- Landing foot under one motor of a 35 g quadcopter; it cushions landings and knocks.
- Datum: the underside of the frame's arm, on the motor's axis.
- Three screw heads stand on that face, each 2.6 mm across and 1.4 mm high, on a 6.6 mm circle at 120 degrees. They clamp the motor and must keep bearing directly on the arm.
- A 1.3 mm hex key must reach the screws with the foot in place.
- Other screw heads under the frame are 1.5 mm high and must stay off the ground.
- Worst load: 30 N upward on one foot.
- Fitted and removed by hand, outdoors.
- 2,400 needed each year.

The foot must not sit inside the screwed joint, because a soft layer there would relax and let the motor loosen. It therefore pushes over the heads after they are tightened. Three seats of 2.4 mm stretch onto the 2.6 mm heads, helped by a 0.3 mm lead-in, and a 0.9 mm web joins them.

At 2.6 mm high it keeps the other heads 1.1 mm off the ground. A 1.8 mm hole under each seat passes the key, which is 1.5 mm over its corners. The foot tips, 3.6 mm across outside that hole, share 30 N over 3 × 7.6 mm², or 1.3 MPa, which TPU of 95 Shore A takes.

It is injection moulded and parted on the face that meets the arm. The feet taper from 4.4 to 3.6 mm, so they release freely, and pins in the core form the seats.

The model, in build123d:

```python
"""Motor mount. A skid under the motor pad: three feet that are pushed over the screw heads, outside the clamped joint. z = 0 bears on the plate."""

import math
from build123d import *

CAP_HEAD_H = 1.4
MOTOR_PCD = 6.6  # 08xx motor base, 3 x M1.4 on a 6.6 circle
LEAD_IN = 0.3
FOOT_D, FOOT_TIP_D, FOOT_H, FOOT_WEB = 4.4, 3.6, 2.6, 0.9
FOOT_SEAT, FOOT_HOLE = 2.4, 1.8  # grips a motor screw's head, and lets the key through


def polar(radius, degrees):
    return radius * math.cos(math.radians(degrees)), radius * math.sin(math.radians(degrees))


MOTOR_HOLES = [polar(MOTOR_PCD / 2, angle) for angle in (0, 120, 240)]


def seat(diameter, length):
    """The room for a pin that enters at z = 0, with its lead-in."""
    radius = diameter / 2
    return turned([(0, 0), (radius + LEAD_IN, 0), (radius, LEAD_IN), (radius, length), (0, length)])


def turned(profile):
    """A solid of revolution about z from corners (radius, z)."""
    with BuildPart() as part:
        with BuildSketch(Plane.XZ):
            Polygon(*profile, align=None)
        revolve(axis=Axis.Z)
    return part.part


with BuildPart() as mount:
    with BuildSketch():
        Circle(MOTOR_PCD / 2 + 0.5)
    extrude(amount=-FOOT_WEB)
    with Locations(*MOTOR_HOLES):
        add(turned([(0, 0), (0, -FOOT_H), (FOOT_TIP_D / 2, -FOOT_H), (FOOT_D / 2, -FOOT_WEB), (FOOT_D / 2, 0)]))
        add(seat(FOOT_SEAT, CAP_HEAD_H), rotation=(180, 0, 0), mode=Mode.SUBTRACT)
    with Locations((0, 0), *MOTOR_HOLES):
        Hole(FOOT_HOLE / 2)

result = mount.part
```
